A control cabinet has a service opening 608 mm high in each side, closed by two doors that meet at its middle. We need the rear door, 200 a year, and it must be held shut by the front door, which has the only locks and opens first. Measured from the opening's middle, the frame begins at 540 mm, weld-on hinges sit at 538.5 mm, 255 mm above and below mid-height, and a bow handle takes two M6 screws 116 mm apart at 45 mm. The front door's edge is 1.5 mm beyond the middle and 20 mm deep; stop plates 35 mm high, at the top and bottom of the opening, have their faces 20 mm behind the doors' outside.

The door has to fill its half with an even gap and lock without a lock. It is laser-cut and folded from 1.5 mm DC01 sheet, which welds to the hinges. At 535.5 x 602 mm it leaves 3 mm to the frame and to the other door.

Flanges 20 mm deep stiffen all four edges and meet the stop plates. Their corners stay open, so nothing needs welding there.

On the free edge the flange turns outward again into a lip. It reaches 22.5 mm past the edge, so it laps 19.5 mm behind the front door, 1.5 mm clear of that door's flange. While the front door is locked, this one can't swing out. The lip is 520 mm long because only 608 - 2 x 35 = 538 mm is free between the stop plates.

Two 6.6 mm holes take the handle.

CAD program (CadQuery, mm):

```python
"""Plain door."""

import math
import cadquery as cq

CELL_D = 1200
FLOOR_GAP, CABINET_TOP = 140, 868
TUBE = 60
PANEL_T = 1.5
DOOR_GAP = 3
DOOR_FLANGE = 20
HANDLE_PITCH = 116
HANDLE_Y = 45
DOOR_LIP, DOOR_LIP_L = 24, 520
CLEAR = {3: 3.4, 4: 4.5, 5: 5.5, 6: 6.6, 8: 9, 10: 11}
Y = cq.Vector(0, 1, 0)
Z = cq.Vector(0, 0, 1)


def flange(edge, t, leg, length):
    """A flange bent up through a right angle. In the plane edge, x points out of the sheet, y up from its underside, and the origin lies under the flange's outer face."""
    r = t
    mid = math.sqrt(0.5)
    return (
        cq.Workplane(edge)
        .moveTo(-r - t, 0)
        .threePointArc(((r + t) * (mid - 1), (r + t) * (1 - mid)), (0, r + t))
        .lineTo(0, leg)
        .lineTo(-t, leg)
        .lineTo(-t, r + t)
        .threePointArc((-r - t + r * mid, r + t - r * mid), (-r - t, t))
        .close()
        .extrude(length)
    )


def bend_up(start, end, t, leg):
    """A flange along the outer line from start to end, on a sheet that lies to the left of it, on z = 0."""
    run = cq.Vector(*end) - cq.Vector(*start)
    return flange(cq.Plane(cq.Vector(*end), run.cross(Z), -run), t, leg, run.Length)


INNER_D = CELL_D - 2 * TUBE
CABINET_H = CABINET_TOP - FLOOR_GAP
OPENING_H = CABINET_H - 2 * TUBE


def tray(width, height, t, leg):
    """A sheet with flanges on all four sides; sizes are outside ones, and the corners stay open."""
    x, y, back = width / 2, height / 2, 2 * t
    x_in, y_in = x - back, y - back
    sheet = cq.Workplane("XY").rect(2 * x_in, 2 * y_in).extrude(t)
    runs = [((-x_in, -y), (x_in, -y)), ((x, -y_in), (x, y_in)), ((x_in, y), (-x_in, y)), ((-x, y_in), (-x, -y_in))]
    for start, end in runs:
        sheet = sheet.union(bend_up(start, end, t, leg))
    return sheet


DOOR_W, DOOR_H = INNER_D / 2 - 1.5 * DOOR_GAP, OPENING_H - 2 * DOOR_GAP
DOOR_MID = (DOOR_W + DOOR_GAP) / 2
HANDLE_SCREWS = [(0, -HANDLE_PITCH / 2), (0, HANDLE_PITCH / 2)]


def door_leaf():
    """The origin is the centre of the door's outside, DOOR_MID from the opening's middle; x points to the hinges, z into the cabinet."""
    screws = (
        cq.Workplane("XY", origin=(HANDLE_Y - DOOR_MID, 0, 0))
        .pushPoints(HANDLE_SCREWS)
        .circle(CLEAR[6] / 2)
        .extrude(PANEL_T)
    )
    return tray(DOOR_W, DOOR_H, PANEL_T, DOOR_FLANGE).cut(screws)


def make_plain_door():
    """Its lip lies behind the lock door, so that the locks shut both."""
    edge = cq.Plane((PANEL_T - DOOR_W / 2, DOOR_LIP_L / 2, DOOR_FLANGE + 2 * PANEL_T), Z, -Y)
    return door_leaf().union(flange(edge, PANEL_T, DOOR_LIP, DOOR_LIP_L))


result = make_plain_door()
```
